- One of two arms that carry a wooden pallet on a robot's fork; 3,000 a year, left and right together.
- Datum: x from the rear edge of the cross beam, y from the fork's middle.
- It lies on the beam, x = 0 to 160, which has M16 threads at x = 30 and 130, each at y = 125, 205 and 400. A deck plate clamps it from above out to y = 232, x = 158.
- Pallet: 1,200 long from x = 158, up to 30 kg. Its outer runner lies at y = 300 to 400.
- The machine's support, up to y = 250, reaches 600 under the pallet's far end.
- A side rail starts at y = 458.
- Weight hangs on the robot's wrist, so every kilogram far out costs payload.
- Wood splinters, knocks.

The tine must be light at its end and broad at its root, and flat on both faces. A 20 mm plate of 6061-T6, laser-cut and drilled in a jig, does that at about 17 kg. Steel would weigh nearly three times as much.

The far part runs from y = 285 to 450 at the tip, so the whole runner rests on it and 8 mm remain to the rail. From x = 745 back to 200 the inner edge widens to y = 95, to reach all six screws. The widening stays clear of the machine's support.

Stress is low: at the beam's front edge, about 160 N m on a section 355 × 20 makes 7 MPa. Sag decides the thickness, at most about 7 mm at the tip.

Inner corners are rounded with 60 and 300 mm, the tip with 30. The plate has no top or bottom, so turned over it serves the other side.

CAD program (build123d, mm):

```python
"""Tine. Here x counts from the robot's wrist centre: the beam's rear edge, x = 0 in the brief, lies at x = 390."""

import math
from collections import namedtuple
from build123d import *

HEADROOM = 14  # how far a cut reaches above its face
LEAD_IN = 0.8  # chamfer at the mouth of a milled seat
CLEARANCE = {3: 3.4, 4: 4.5, 5: 5.5, 6: 6.6, 8: 9, 10: 11, 12: 13.5, 16: 17.5, 20: 22, 24: 26}
COUNTERBORE = {4: 8, 6: 11, 8: 15, 10: 17, 12: 20, 16: 26, 24: 56}
Holes = namedtuple("Holes", "name way level spots d depth blind size pitch thread sink ream", defaults=(False, 0, 0, 0, 0, False))
Seat = namedtuple("Seat", "name way level at steps")  # steps: (diameter, depth); depth 0 only faces it
Pocket = namedtuple("Pocket", "name way level circles depth", defaults=(0,))
Facing = namedtuple("Facing", "name way level circles")  # an open face, for the face mill


def clear(name, way, level, spots, size, depth, sink=0):
    """Clearance holes for screws of that size; sink is the depth of a counterbore."""
    return Holes(name, way, level, spots, CLEARANCE[size], depth, size=size, sink=sink)


def sign(way):
    return -1 if way[0] == "-" else 1


def polar(radius, angle, centre=(0, 0)):
    return (centre[0] + radius * math.cos(math.radians(angle)), centre[1] + radius * math.sin(math.radians(angle)))


def grid(us, vs):
    return [(u, v) for u in us for v in vs]


def grown(circles, by):
    return [(u, v, r + by) for u, v, r in circles]


def corners(points):
    """The outline through corners (u, v) or (u, v, radius)."""
    if sum(p[0] * q[1] - p[1] * q[0] for p, q in zip(points, points[1:] + points[:1])) < 0:
        points = points[::-1]
    circles = []
    for before, here, after in zip(points[-1:] + points[:-1], points, points[1:] + points[:1]):
        p, r = Vector(here[:2]), here[2] if len(here) > 2 else 0
        a, b = (Vector(before[:2]) - p).normalized(), (Vector(after[:2]) - p).normalized()
        if r:
            p += (a + b).normalized() * r / math.sin(math.radians(a.get_angle(b)) / 2)
        circles.append((p.X, p.Y, math.copysign(r, b.cross(a).Z)))
    return circles


TINE_T = 20
BEAM_X = (390, 550)
TINE = corners([(BEAM_X[0], 95, 6), (590, 95, 60), (1135, 280, 300), (1780, 285, 30), (1780, 450, 30), (BEAM_X[0], 450, 6)])
DECK_SPOTS, TINE_SPOTS = grid((420, 520), (125, 205)), grid((420, 520), (400,))


def point(axis, level, spot=(0, 0)):
    u, v = spot[:2]
    return Vector({"X": (level, u, v), "Y": (u, level, v), "Z": (u, v, level)}[axis[-1]])


def sketch_plane(axis, level):
    return Plane(point(axis, level), point(axis, 0, (1, 0)), point(axis, -1 if axis[-1] == "Y" else 1))


def mount(way, level, spot=(0, 0), turn=0):
    """The place of a piece whose own z points that way."""
    return Plane(point(way, level, spot), point(way, 0, polar(1, turn)), point(way, sign(way))).location


def outline(circles):
    if len(circles) == 1:
        return Face(Wire.make_circle(circles[0][2], Plane((*circles[0][:2], 0))))
    lines = []
    for a, b in zip(circles, circles[1:] + circles[:1]):
        normal = math.degrees(math.atan2(b[1] - a[1], b[0] - a[0]) - math.acos((a[2] - b[2]) / math.dist(a[:2], b[:2])))
        lines.append((Vector(polar(a[2], normal, a)), Vector(polar(b[2], normal, b))))
    edges = []
    for (start, end), (following, _) in zip(lines, lines[1:] + lines[:1]):
        edges.append(Edge.make_line(start, end))
        if (following - end).length > 1e-6:
            edges.append(Edge.make_tangent_arc(end, end - start, following))
    return Face(Wire(edges))


def pad(axis, circles, start, end, draft=0, edge=0, mode=Mode.ADD):
    """Extrudes an outline along an axis; it narrows toward its end by the draft, and edge rounds that end."""
    section = sketch_plane(axis, start) * outline(circles)
    if not draft and not edge:
        return extrude(section, abs(end - start), point(axis, end - start).normalized(), mode=mode)
    top = sketch_plane(axis, end) * outline(grown(circles, -abs(end - start) * math.tan(math.radians(draft))))
    body = Solid.make_loft([section.outer_wire(), top.outer_wire()], True) if draft else Solid.extrude(section, point(axis, end - start))
    if edge:
        body = body.fillet(edge, body.edges().group_by(Axis((0, 0, 0), point(axis, end - start)))[-1])
    return add(body, mode=mode)


def spin(axis, profile, at=(0, 0), mode=Mode.ADD):
    """Revolves corners (radius, level) or (radius, level, fillet) about an axis."""
    along, out = point(axis, 1), point(axis, 0, (0, -1))
    section = Plane(point(axis, 0, at), out, out.cross(along)) * outline(corners(profile))
    return revolve(section, Axis(point(axis, 0, at), along), mode=mode)


def rounds(axis, spots, d, start, end, mode=Mode.ADD):
    """Round bosses, or with Mode.SUBTRACT plain holes."""
    sections = [sketch_plane(axis, start) * outline([(*spot, d / 2)]) for spot in spots]
    return extrude(sections, abs(end - start), point(axis, end - start).normalized(), mode=mode)


def bore(axis, spots, d, start, end):
    return rounds(axis, spots, d, start, end, Mode.SUBTRACT)


def hole_profile(holes):
    """Radius and depth down one hole."""
    r, top = holes.d / 2, -1
    profile = [(0, top)]
    if holes.sink:
        profile += [(COUNTERBORE[holes.size] / 2, top), (COUNTERBORE[holes.size] / 2, holes.sink), (r, holes.sink)]
    elif holes.thread >= holes.depth:
        return profile + [(holes.size / 2, top), (holes.size / 2, holes.depth + 1), (0, holes.depth + 1)]
    elif holes.thread:
        profile += [(holes.size / 2, top), (holes.size / 2, holes.thread), (r, holes.thread)]
    else:
        profile += [(r, top)]
    depth = holes.depth if holes.blind else holes.depth + 1
    return profile + [(r, depth), (0, depth)]


def has_lead_in(seat, k):
    """A step is chamfered where its mouth lies in a face at least 7 wide."""
    return seat.steps[k][1] > 0 and (k == 0 or seat.steps[k - 1][0] - seat.steps[k][0] >= 14) and seat.steps[k][1] - (seat.steps[k - 1][1] if k else 0) >= 3


def seat_profile(seat):
    profile, mouth = [(0, -HEADROOM)], 0
    for k, (d, depth) in enumerate(seat.steps):
        lead = LEAD_IN * has_lead_in(seat, k)
        profile += [(d / 2 + lead, -HEADROOM)] * (k == 0) + [(d / 2 + lead, mouth)] * bool(k or lead) + [(d / 2, mouth + lead)] * bool(lead) + [(d / 2, depth)]
        mouth = depth
    return profile + [(0, mouth)]


def machine(cuts):
    """Takes faces, seats, pockets and holes out of the part that is being built."""
    drills = []
    for cut in cuts:
        out = sign(cut.way)
        if isinstance(cut, (Facing, Pocket)):
            pad(cut.way, cut.circles, cut.level - out * getattr(cut, "depth", 0), cut.level + out * HEADROOM, mode=Mode.SUBTRACT)
        elif isinstance(cut, Seat):
            spin(cut.way, [(r, cut.level - out * depth) for r, depth in seat_profile(cut)], cut.at, Mode.SUBTRACT)
        else:
            drill = Solid.revolve(Plane.XZ * outline(corners([(r, -depth) for r, depth in hole_profile(cut)])), 360, Axis.Z)
            drills += [mount(cut.way, cut.level, spot) * drill for spot in cut.spots]
    if drills:
        add(drills, mode=Mode.SUBTRACT, clean=False)


def plate(circles, thickness, *holes):
    """A flat piece on z = 0; holes are (diameter, spots)."""
    pad("Z", circles, 0, thickness)
    for d, spots in holes:
        bore("Z", spots, d, 0, thickness)


TINE_HOLES = [clear("screws", "+Z", TINE_T, DECK_SPOTS + TINE_SPOTS, 16, TINE_T)]

with BuildPart() as tine:
    plate(TINE, TINE_T)
    machine(TINE_HOLES)

result = tine.part
```
